- Hangs a fork frame on its tilt pin, so that the forks can swing from 2° down to 5° up. Two share the work.
- Datum: the pin's axis; x forward, z up.
- Pin: 30 mm, in a bought plain bush 30 × 34 × 20 mm that this part holds.
- Fork frame: the flat back of a steel bar at x = 55, from z = −56 to 31.
- Beside the part, outboard, is the carriage's side plate with a 1.8 mm thrust washer between.
- Behind, a mast tie passes at x = −69.
- Load on each: 16.5 kN toward the front and 8.1 kN down, from the frame, with 1,500 kg on the forks.
- 600 a year; greasing cannot be relied on.

The load lies in one plane, so a flat plate on edge is enough. It is cut from 20 mm S355, as thick as the bush is long, and welded to the bar.

The eye is bored to 34 mm for the bush, which runs dry. The resultant of 18.4 kN on 30 × 20 mm is 31 MPa. Above and below the eye 13 and 20 mm of metal remain; the forward pull puts 25 MPa on them.

Toward the bar the plate deepens to 80 mm. The vertical load acts 55 mm from that root: 446 Nm on 21,300 mm³ is 21 MPa. With the forward pull the lower edge sees 24 MPa, so the weld is lightly worked. The root runs from z = −50 to 30, inside the bar's flat back.

The rear corners are rounded at 28 and 25 mm and end 32 mm behind the pin, well short of the mast tie at any tilt.

CAD program (build123d, mm):

```python
"""Tilt lug. X runs forward from the truck's front axle and Z up from the floor, so the pin's axis is at x = -8, z = 2440; y = 0 is the plate's middle."""

from build123d import *

FORE = (1, 0, 0)
LEFT = (0, 1, 0)
UP = (0, 0, 1)
CUT = Mode.SUBTRACT
AXLE_D = 30
TILT_AXIS = (-8, 2440)
LUG_Y = (142, 162)
BAR_X = (47, 77)


def size(span):
    return span[1] - span[0]


def about(centre, width):
    return centre - width / 2, centre + width / 2


def across(axis, at):
    """The plane square to an axis. Its points are (y, z), (x, z) or (x, y)."""
    return {"x": Plane.YZ.offset(at), "y": Plane.XZ.offset(-at), "z": Plane.XY.offset(at)}[axis]


def on(axis, at, points):
    return [tuple(across(axis, at).from_local_coords(p)) for p in points]


def outline(points, plane=Plane.XY):
    """A closed sketch through points; a third figure rounds that corner."""
    with BuildSketch(plane) as sketch:
        Polygon(*[p[:2] for p in points], align=None)
        for u, v, r in [p for p in points if len(p) == 3]:
            fillet(sketch.vertices().sort_by_distance((u, v, 0))[0], r)
    return sketch.sketch


def prism(points, axis, span, mode=Mode.ADD):
    extrude(outline(points, across(axis, min(span))), abs(size(span)), dir={"x": FORE, "y": LEFT, "z": UP}[axis], mode=mode)


def rods(spots, along, d, length, mode=Mode.ADD):
    with Locations(*[Plane(p, z_dir=along) for p in spots]):
        Cylinder(d / 2, length, align=(Align.CENTER, Align.CENTER, Align.MIN), mode=mode)


def drill(spots, along, d, depth, blind=False):
    rods(spots, along, d, depth, CUT)
    if blind:
        with Locations(*[Plane(p, z_dir=along).offset(depth) for p in spots]):
            Cone(d / 2, 0, 0.3 * d, align=(Align.CENTER, Align.CENTER, Align.MIN), mode=CUT)


def pierce(points, axis, span, d):
    """Through holes in a plate that lies across an axis."""
    drill(on(axis, min(span), points), {"x": FORE, "y": LEFT, "z": UP}[axis], d, abs(size(span)))


with BuildPart() as part:
    x, z = TILT_AXIS
    prism([(BAR_X[0], z - 50), (BAR_X[0], z + 30), (x - 32, z + 30, 28), (x - 32, z - 30, 25)], "y", about(0, size(LUG_Y)))
    pierce([TILT_AXIS], "y", about(0, size(LUG_Y)), AXLE_D + 4)

result = part.part
```
